Wheel centre for a small robot car with 43 mm tyres. Datum: the tyre's middle plane on the axis, z outward, mm.

- Shaft: 3 diameter, 2.5 over its flat, tip at z = 4.6. The wheel goes on and off by hand, with less than 60 N.
- Fixed parts reach into the wheel to z = −3.2, within radius 9.7. Close to the shaft they end at z = −3.8.
- A fixed sensor inside looks outward at the zone z = −4 to −7 and needs a pulse for every 15 of travel or less.
- Tyre: rubber seat of radius 17.1 at the middle; beads of radius 12.85 at z ±6.2 to ±8. Six keys a side, 4.2 wide, from radius 14.75 out: at 0°, 60°… on the outer side, 15°, 75°… on the inner.
- 44 N radial load, 0.03 N·m; 10,000 a year.

Fixed parts fill the wheel's inner side, so the hub is a drum open inward with a closed 2.2 mm web outside. Its 10.8 mm bore radius clears them by at least 1.1 mm. It is moulded in ABS and parted at the flange, with drafted faces either side.

The flange, 17.5 mm in radius, stretches the tyre's seat by 0.4 mm. Twelve lugs a side, 3.4 mm wide and staggered by 15°, leave gaps for the tyre's keys, so torque doesn't hang on friction.

Twelve teeth on the inner rim pass the sensor: π × 43 / 12 = 11.3 mm a pulse.

The D-bore is 7.6 mm deep and 0.01 mm under the shaft's size. A slit opposite the flat lets the nave spring, and a small rib at the far end flattens on the shaft and takes up play. The push-on force is estimated at 45 N, to be tested. A cone at the mouth guides the shaft in.

The model, in CadQuery:

```python
"""Hub. About the middle of the band, with the outer face toward +z."""

from math import radians, tan
import cadquery as cq

DRAFT = 1
LEAN = tan(radians(DRAFT))
WHEEL_X = 44.4
HUB_R, HUB_BAND, RIM_R, RIM_BORE_R = 17.5, 8.2, 13.25, 10.8  # band and lugs
HUB_FACE, HUB_DISH, HUB_TEETH_END, HUB_WEB, FLANGE_T = 8, 1.2, -7.3, 2.2, 1.2
LUGS, LUG_W, LUG_END_R, TOOTH_W = 12, 3.4, 15.6, 3  # the teeth pass the speed sensor
NAVE_D, NAVE_END, NAVE_SLIT, SHAFT_GRIP = 6.4, -3, 1.2, 0.01
CRUSH_W, CRUSH_L, SHAFT_CRUSH = 0.5, 3, 0.2  # a rib that flattens on the shaft's end, so the wheel goes on and off with about 45 N
MOTOR_X = 30
GEARBOX_L = 9
SHAFT_D = 3
SHAFT_FLAT = 2.5
SHAFT_L = 10


def d_section(d, across):
    """A circle with one flat, toward +y."""
    return cq.Sketch().circle(d / 2).push([(0, across)]).rect(d, d, mode="s").reset()


def lug_outline(reach, width, z):
    start = RIM_R - 1
    return (
        cq.Sketch()
        .push([((start + reach) / 2, 0)])
        .rect(reach - start, width)
        .reset()
        .vertices(">X")
        .fillet(1.3)
        .reset()
        .moved(cq.Location((0, 0, z)))
    )


band, flange, middle = HUB_BAND / 2, FLANGE_T / 2, HUB_FACE - HUB_DISH
floor, bore_end = middle - HUB_WEB, MOTOR_X + GEARBOX_L + SHAFT_L - WHEEL_X

points = [
    (0, NAVE_END), (NAVE_D / 2, NAVE_END), (NAVE_D / 2 + (floor - NAVE_END) * LEAN, floor),
    (RIM_BORE_R - (floor + band) * LEAN, floor + HUB_DISH), (RIM_BORE_R, -band), (RIM_R - band * LEAN, -band), (RIM_R, -flange),
    (HUB_R, -flange), (HUB_R, flange), (RIM_R, flange), (RIM_R - HUB_FACE * LEAN, HUB_FACE), (RIM_BORE_R + 0.5, HUB_FACE),
    (NAVE_D / 2, middle), (0, middle), (0, NAVE_END),
]
section = (
    cq.Sketch()
    .polygon(points)
    .vertices()
    .filter(lambda v: v.X > 1 and v.Y > floor - 0.01 or abs(v.X - RIM_R) < 0.001)
    .fillet(0.6)
    .reset()
)
hub = cq.Workplane("XZ").placeSketch(section).revolve(360, (0, 0, 0), (0, 1, 0))

for side in (1, -1):
    lug = (
        cq.Workplane("XY")
        .placeSketch(
            lug_outline(HUB_R - 0.1, LUG_W, side * flange),
            lug_outline(LUG_END_R, LUG_W - 0.2, side * band),
        )
        .loft()
        .val()
    )
    start_angle = 180 / LUGS if side > 0 else 0
    lugs = cq.Workplane("XY").polarArray(0, start_angle, 360, LUGS).eachpoint(lambda loc: lug.moved(loc))
    hub = hub.union(lugs)

teeth = (
    cq.Workplane("XY", origin=(0, 0, -band))
    .polarArray((RIM_R + RIM_BORE_R) / 2 - 0.05, 0, 360, LUGS)
    .rect(RIM_R - RIM_BORE_R - 0.3, TOOTH_W)
    .extrude(HUB_TEETH_END + band, taper=2 * DRAFT)
)
hub = hub.union(teeth)

# D-bore for the N20's 3 mm shaft, with a crush rib at the far end of its flat, a lead-in, and a slit along all of it that lets the nave spring
bore = (
    cq.Workplane("XY", origin=(0, 0, NAVE_END))
    .placeSketch(d_section(SHAFT_D - SHAFT_GRIP, SHAFT_FLAT - SHAFT_GRIP))
    .extrude(bore_end - NAVE_END)
)
crush_rib = (
    cq.Workplane("XY", origin=(0, SHAFT_FLAT - (SHAFT_D + SHAFT_GRIP) / 2, bore_end))
    .polyline([(-CRUSH_W / 2, 0), (0, SHAFT_GRIP - SHAFT_CRUSH), (CRUSH_W / 2, 0)])
    .close()
    .extrude(-CRUSH_L)
)
lead_in = cq.Workplane(obj=cq.Solid.makeCone(SHAFT_D / 2 + 0.3, 0.9, 0.9, cq.Vector(0, 0, NAVE_END)))
slit = (
    cq.Workplane("XY", origin=(0, 0, NAVE_END))
    .center(0, -NAVE_D / 2)
    .rect(NAVE_SLIT, NAVE_D)
    .extrude(bore_end - NAVE_END, taper=DRAFT / 2)
)
hub = hub.cut(bore).union(crush_rib).cut(lead_in).cut(slit)

result = hub
```
